If a lift cylinder's own stop failed, a roller could run out of the top of a forklift's mast rail. This piece closes the rail's end.

- The rail is a steel channel, 143 mm wide and 50 mm deep, 16 mm thick throughout. Its sawn top is free.
- A 110 mm roller runs in the 111 mm opening and would strike the stop from below.
- Greatest force: 17 kN on one stop, from the lift at peak pressure.
- The neighbouring rail passes 4 mm away, so nothing may project beyond the channel's outline by more than 2 mm.
- At most 25 mm may be added to the mast's height.
- Four rails per truck: 480 a year.

The simplest secure stop is a solid plate across the whole channel end. I saw it from S355 flat bar, 143 × 50 mm, so its edges finish flush with the rail and the next stage passes freely.

Thickness is set by the roller's blow. Counting support from the two flanges only, 17 kN in the middle of the 111 mm opening gives 0.47 kN·m. At 15 mm thick the section modulus is 1,875 mm³ and the stress 252 MPa, below the steel's 355 MPa yield. At 12 mm the same sum gives 393 MPa, above yield. The web adds no reserve: the roller lifts the plate off it, and runs only 4 mm from it, too close for a fillet there.

There are no holes or screws that could work loose overhead; the plate is welded to the rail.

The roller pushes the plate up off the rail, so the weld alone holds it, and the flush edges leave no ledge for a fillet outside. The weld goes inside the channel: a 7 mm fillet (5 mm throat) in the corner under the plate, full size over the whole 34 mm of each flange's inner face. The two have 340 mm² of throat, which 17 kN loads to 50 MPa. If the plate's ends pry on the 16 mm flanges, this rises to 137 MPa at most, still well below yield. The roller is round and touches the plate only in the middle, so it clears both fillets.

The model, in build123d:

```python
"""Rail stop."""

import math
from build123d import *

ROLLER_D = 110
ROLLER_PLAY = 1
RAIL_H = 50
RAIL_T = 16
RAIL_W = ROLLER_D + ROLLER_PLAY + 2 * RAIL_T
FACE = RAIL_W / 2
RAIL_STOP_T = 15
WAY = {"x": Vector(1, 0, 0), "y": Vector(0, 1, 0), "z": Vector(0, 0, 1)}


def plane(axis, at):
    """The sketch plane square to an axis. Its points are (y, z), (x, z) or (x, y)."""
    return {"x": Plane.YZ.offset(at), "y": Plane.XZ.offset(-at), "z": Plane.XY.offset(at)}[axis]


def outline(points):
    """A sketch through corners (u, v) or (u, v, radius)."""
    corners, runs = [Vector(*p[:2]) for p in points], []
    for k, (corner, point) in enumerate(zip(corners, points)):
        back, on = (corners[k - 1] - corner).normalized(), (corners[(k + 1) % len(points)] - corner).normalized()
        radius, half = point[2] if len(point) > 2 else 0, math.radians(back.get_angle(on)) / 2
        leg = radius / math.tan(half)
        runs.append([corner + back * leg, corner + (back + on).normalized() * (radius / math.sin(half) - radius), corner + on * leg] if radius else [corner])
    edges = []
    for run, after in zip(runs, runs[1:] + runs[:1]):
        edges += [Edge.make_three_point_arc(*run)] if len(run) > 1 else []
        edges += [Edge.make_line(run[-1], after[0])] if (after[0] - run[-1]).length > 1e-6 else []
    return Face(Wire(edges))


def rect(u0, u1, v0, v1, radius=0):
    return [(u0, v0, radius), (u1, v0, radius), (u1, v1, radius), (u0, v1, radius)]


def prism(axis, start, end, points, mode=Mode.ADD):
    extrude(plane(axis, start) * outline(points), end - start, dir=WAY[axis], mode=mode)


def block(x0, x1, y0, y1, z0, z1, radius=0, mode=Mode.ADD):
    prism("z", z0, z1, rect(x0, x1, y0, y1, radius), mode)


with BuildPart() as p:  # shuts a rail's top, so that no roller can run out (ISO 3691-1)
    block(-RAIL_H / 2, RAIL_H / 2, -FACE, FACE, 0, RAIL_STOP_T)

result = p.part
```
